Two of these drive the legs of a toy robot, one on each end of the crankshaft, so 200,000 a year. The legs must move exactly half a turn apart, and the same piece must fit both ends.

Measured outward from the shaft's middle:

- The shaft end is 3 mm steel, knurled, from 7.0 to 10.5. It has a flat 1 mm from the axis. The flats of both ends face the same way.
- The gear case has a round bearing hole of 5.55 whose outer face is at 9.0.
- The leg's lever lies from 11.7 to 14.0 and has a slot 3.85 wide. It needs a throw of 3 mm.

The shaft turns at 68 rpm. If a child holds one leg, a clutch lets up to 0.17 N m reach this piece.

The flat decides the layout. Set a quarter turn from the throw, it lets one moulding serve both ends: turned round for the other side, its pin points the opposite way. A wrong assembly is impossible.

Acetal is chosen because hub and pin both rub. The 5.4 hub runs in the case's hole and carries the shaft. A disc, 10.4 across and 2.3 thick, sits 0.2 clear of case and lever. From it a 3.6 pin stands 2.7 high, through the lever's full thickness.

A held leg puts 0.17/0.003 = 57 N on the pin in mid-swing. Its middle is 1.35 from the disc, so bending is about 17 N/mm². It rises toward the ends of the swing, which a test must cover.

The bore is 2.94, a press fit. The flat alone would see some 120 N/mm² at 0.17 N m, too much for acetal. The knurl has to share that torque, and a test must confirm it.

The part in build123d (millimetres):

```python
"""Crank."""

import math
from build123d import *

RIB_DRAFT = 0.7
PRESS = 0.06  # on the diameter of a press fit; knurls stand higher still, and are drawn plain
LEAD_IN = 0.3
CRANK_R = 3
CRANK_PIN_D = 3.6
CASE_OUT = 9
SHAFT_D = 3
SHAFT_FLAT = 1
CRANKSHAFT_HALF, CRANK_HUB_X, CRANK_HUB_D = 10.5, 7.1, 5.4
LEVER_X = (11.7, 14)


def tan(degrees):
    return math.tan(math.radians(degrees))


def oblong(a0, a1, b0, b1, radius=0):
    return [(a0, b0, radius), (a1, b0, radius), (a1, b1, radius), (a0, b1, radius)]


def outline(corners, grow=0.0, z=0.0):
    """The wire through corners at height z, moved outward by grow."""
    spots = [Vector(c[0], c[1], z) for c in corners]
    turn = math.copysign(1, sum(a.X * b.Y - a.Y * b.X for a, b in zip(spots, spots[1:] + spots[:1])))
    runs = []
    for k, corner in enumerate(corners):
        a, b = (spots[k] - spots[k - 1]).normalized(), (spots[(k + 1) % len(spots)] - spots[k]).normalized()
        tip = spots[k] + (a + b).cross(Vector(0, 0, turn)) * (grow / (1 + a.dot(b)))
        if len(corner) < 3 or not corner[2]:
            runs.append([tip])
            continue
        radius, half = max(corner[2] + grow * math.copysign(1, turn * a.cross(b).Z), 0.1), math.acos(a.dot(b)) / 2
        runs.append([tip - a * (radius * math.tan(half)),
                     tip + (b - a).normalized() * (radius / math.cos(half) - radius), tip + b * (radius * math.tan(half))])
    edges = []
    for run, after in zip(runs, runs[1:] + runs[:1]):
        if len(run) > 1:
            edges.append(Edge.make_three_point_arc(*run))
        edges.append(Edge.make_line(run[-1], after[0]))
    return Wire(edges)


def prism(corners, z0, z1, draft=RIB_DRAFT, grow=0.0):
    """The outline drawn from z0 to z1, narrowing by draft on the way."""
    if not draft:
        return Solid.extrude(Face(outline(corners, grow, z0)), (0, 0, z1 - z0))
    rims = [outline(corners, grow, z0), outline(corners, grow - abs(z1 - z0) * tan(draft), z1)]
    if any(any(corner[2:]) for corner in corners):
        return Solid.make_loft(rims, ruled=True)
    flats = [Wire.make_polygon([a @ 0, a @ 1, b @ 1, b @ 0]) for a, b in zip(*(rim.edges() for rim in rims))]
    return Solid(Shell([Face(wire) for wire in (*rims, *flats)]))


def rod(d, z0, z1, at=(0, 0), draft=0.0):
    """A pin of diameter d at z0, narrowing by draft toward z1."""
    plane, long = Plane((*at, z0), x_dir=(0.8, 0.6, 0), z_dir=(0, 0, z1 - z0)), abs(z1 - z0)
    return Solid.make_cone(d / 2, d / 2 - long * tan(draft), long, plane) if draft else Solid.make_cylinder(d / 2, long, plane)


def turned(profile, axis, side=0, past=0.0):
    """A profile of (along, radius) turned about "X", "Y" or "Z": all round, or the half on that side, carried past the parting."""
    face = Face(Wire.make_polygon([{"X": (s, r, 0), "Y": (-r, s, 0), "Z": (r, 0, s)}[axis] for s, r in profile]))
    line = getattr(Axis, axis)
    if not side:
        return Solid.revolve(face if axis == "Z" else face.rotate(line, 90), 360, line)
    return Solid.revolve(face.rotate(line, -90 * side), 360, line) - rod(900, -side * past, -side * 200)


def bore(d, mouth, end, at=(0, 0), lead=LEAD_IN):
    """A hole along z, with a lead-in at its mouth."""
    way = math.copysign(1, end - mouth)
    profile = [(mouth - way * 0.1, 0), (mouth - way * 0.1, d / 2 + lead + 0.1), (mouth + way * lead, d / 2), (end, d / 2), (end, 0)]
    return turned(profile, "Z").rotate(Axis.Z, 37).moved(Pos(*at))


def shaft_flat(way, grow=0.0):
    return prism(oblong(-3, 3, SHAFT_FLAT - grow, 3), way * (CRANK_HUB_X - 0.1), way * (CRANKSHAFT_HALF + 1), 0)


face = LEVER_X[0] - 0.2
with BuildPart() as crank:
    add([rod(CRANK_HUB_D, CASE_OUT + 0.2, CRANK_HUB_X),
         rod(2 * CRANK_R + CRANK_PIN_D + 0.8, CASE_OUT + 0.2, face), rod(CRANK_PIN_D, face, LEVER_X[1] + 0.2, (CRANK_R, 0))])
    chamfer(crank.edges().group_by(Axis.Z)[-1] + crank.edges().group_by(Axis.Z)[0], LEAD_IN)
    add(bore(SHAFT_D - PRESS, CRANK_HUB_X, CRANKSHAFT_HALF) - shaft_flat(1, PRESS / 2), mode=Mode.SUBTRACT)

result = crank.part
```
